The shift cable's casing ends at the hub, and something fixed must hold it there while the cable pulls the pulley round. Design that holder, 60,000 a year.

The origin is on the axle's axis at the seat's shoulder, with z outward. The seat is a steel spigot 22 mm across with flats 19.2 mm apart, at y = +-9.6. A circlip goes on at z = 1.6 mm.

The 1.2 mm cable leaves the pulley along +y, at x = -19.9 and z = -3.05 mm, with up to 100 N. The pulley is 45 mm across and ends at z = -0.2 mm. The casing has a 6 mm ferrule. Mechanics must be able to lift cable and ferrule out without unthreading them. The chain comes up to z = -8.6 mm.

A mark at 20 degrees from x must show when the pulley is set right. Expect rain and salt.

A single piece of 1.5 mm sheet fits between shoulder and circlip. Its hole, 22.2 mm across with flats 19.4 mm apart, keys it on the spigot, so the cable's 2 N m cannot turn it.

An arm 9 mm wide runs alongside the cable to y = 43 mm, beyond the pulley. Two tabs on its edge are curled down round the cable's line. The outer one, 6.1 mm inside, is the ferrule's socket. The inner one, 4.5 mm inside, stops the ferrule and lets the cable through. Both are curled only 250 degrees; the narrower gap is 1.5 mm, enough for the cable to slip out sideways. The curls reach down to z = -7.6 mm, 1 mm clear of the chain.

The casing pushes back towards the hub as hard as the cable pulls, beside and below the arm. Both bendings and the compression add up to about 150 MPa, against 355 for S355 steel. A pointer on the rim is the setting mark.

The blank is pierced and cut in one stroke, the tabs are curled on a multi-slide, and the piece is zinc-plated.

The model, in CadQuery:

```python
"""Cable bracket."""

import math

import cadquery as cq

RUN = 0.2  # play of the hole on the spigot, over the round and over the flats
SPIGOT_D = 22
SPIGOT_FLATS = 19.2
DRUM_R = 19.3
CABLE_D = 1.2
BRACKET_T = 1.5
BRACKET_D = 29
ARM_REACH = 43
ARM_WIDTH = 9
SOCKET_R = 3.05
MARK_ANGLE = 20
CURL_ANGLE, CURL_LEG, CURLS = 250, 1.6, [(27, 5, 2.25), (34, 9, SOCKET_R)]  # place, length and radius of the ferrule's stop and its socket; both are open, so that the cable lifts out


def polar(radius, angle):
    a = math.radians(angle)
    return radius * math.cos(a), radius * math.sin(a)


def double_d(diameter, flats, height):
    slab = cq.Workplane("XY").rect(2 * diameter, flats).extrude(height)
    return cq.Workplane("XY").circle(diameter / 2).extrude(height).intersect(slab)


CABLE_X = -DRUM_R - CABLE_D / 2
BRACKET_KEY = (SPIGOT_D + RUN, SPIGOT_FLATS + RUN)
ARM_X = CABLE_X + BRACKET_T


def curl(y, length, r):
    end = 90 + CURL_ANGLE
    middle = 90 + CURL_ANGLE / 2
    outer = r + BRACKET_T
    return (
        cq.Workplane("XZ", origin=(CABLE_X, y, -r))
        .moveTo(0, r)
        .threePointArc(polar(r, middle), polar(r, end))
        .polarLine(CURL_LEG, end + 90)
        .polarLine(BRACKET_T, end)
        .polarLine(CURL_LEG, end - 90)
        .threePointArc(polar(outer, middle), (0, outer))
        .close()
        .extrude(-length)
    )


arm = (
    cq.Workplane("XY")
    .polyline([(2, 8), (ARM_X + ARM_WIDTH, 30), (ARM_X + ARM_WIDTH, ARM_REACH), (ARM_X, ARM_REACH), (ARM_X, 18), (-12, 0)])
    .close()
    .extrude(BRACKET_T)
)

# setting mark
mark = (
    cq.Workplane("XY")
    .polyline([(BRACKET_D / 2 + x, y) for x, y in [(-1, -2.5), (3, -0.5), (3, 0.5), (-1, 2.5)]])
    .close()
    .extrude(BRACKET_T)
    .rotate((0, 0, 0), (0, 0, 1), MARK_ANGLE)
)

# all corners of the arm are rounded, but for the one beside the socket
bracket = (
    cq.Workplane("XY")
    .circle(BRACKET_D / 2)
    .extrude(BRACKET_T)
    .union(arm)
    .edges("|Z")
    .filter(lambda e: e.Center().x < 0 and (e.Center().y < ARM_REACH - 1 or e.Center().x > ARM_X + 1))
    .fillet(3)
    .union(mark)
    .cut(double_d(*BRACKET_KEY, BRACKET_T))
)

for y, length, r in CURLS:
    tab = cq.Workplane("XY").box(BRACKET_T, length, BRACKET_T, centered=False).translate((CABLE_X, y, 0))
    bracket = bracket.union(tab).union(curl(y, length, r))

result = bracket
```
